- Spreads the pull of a rotary valve's shaft over the underside of a plastic vessel.
- Datum: the shaft's axis and the vessel's underside; the part lies below it. Sizes in mm.
- Vessel: a centre boss 45 across, thin radial ribs, and four bosses with M5 threads at (±37, ±37).
- Shaft: 38 across, turning.
- A thrust bearing, 35 x 52, presses up from below with up to 2,100 N.
- Four motor pillars, 10 across, stand against the lower face at (±37, ±37); their M5 screws pass through into the vessel.
- A fixed cable post, 7 across, comes down at (0, 54).
- An optical sensor is screwed on from below with two M3 screws at (-51, ±11).
- Hose clips all round leave a circle of 134. On four neighbouring hoses, silicone heating sleeves reach up beside the plate and leave a circle of only 130.5.
- Occasional solvent drips. 600 a year.

The vessel's plastic would creep under a narrow bearing, so the plate must be stiff enough to share 2,100 N between boss, ribs and screw seats. I take 6 mm stainless 304. Even if only the four screw bosses, 52 mm out, carried the load, the ring would see 71 MPa: 6 x 2,100 x 30 / 2π, over 6² x 19.5 x ln(65/19.5).

The outside is 130 mm. That clears the hose clips by 2 mm and leaves 7 mm of metal beyond the post's hole. The four heating sleeves are nearer, at 0.25 mm, and the M5 screws' play of 0.25 mm in their holes can close that gap. The sleeves are soft and the plate's edge is smooth and stands still, so they may touch. The 39 mm bore clears the shaft by 0.5 mm all round, so the plate never guides it.

A flat plate suits laser cutting. The small holes are drilled: four of 5.5 mm for the M5 screws and two tapped M3 for the sensor. Tumbling takes the edges off, and stainless needs no coat under the bearing.

The part in CadQuery (millimetres):

```python
"""Cover plate. z = 0 is its lower face, on the bearing; the upper face, z = 6, lies against the vessel's underside."""

import cadquery as cq

PILLARS = [(x, y) for x in (-37, 37) for y in (-37, 37)]
POST_AT, POST_D = (0, 54), 7
JOURNAL_D = 38
PLATE_T = 6
SENSOR_SCREWS = [(-51, y) for y in (-11, 11)]


result = (
    cq.Workplane("XY")
    .circle(130 / 2)
    .circle((JOURNAL_D + 1) / 2)
    .extrude(PLATE_T)
    .faces(">Z")
    .workplane(origin=(0, 0, 0))
    .pushPoints(PILLARS)
    .hole(5.5)
    .pushPoints([POST_AT])
    .hole(POST_D + 1)
    .pushPoints(SENSOR_SCREWS)
    .hole(3)  # M3
)
```
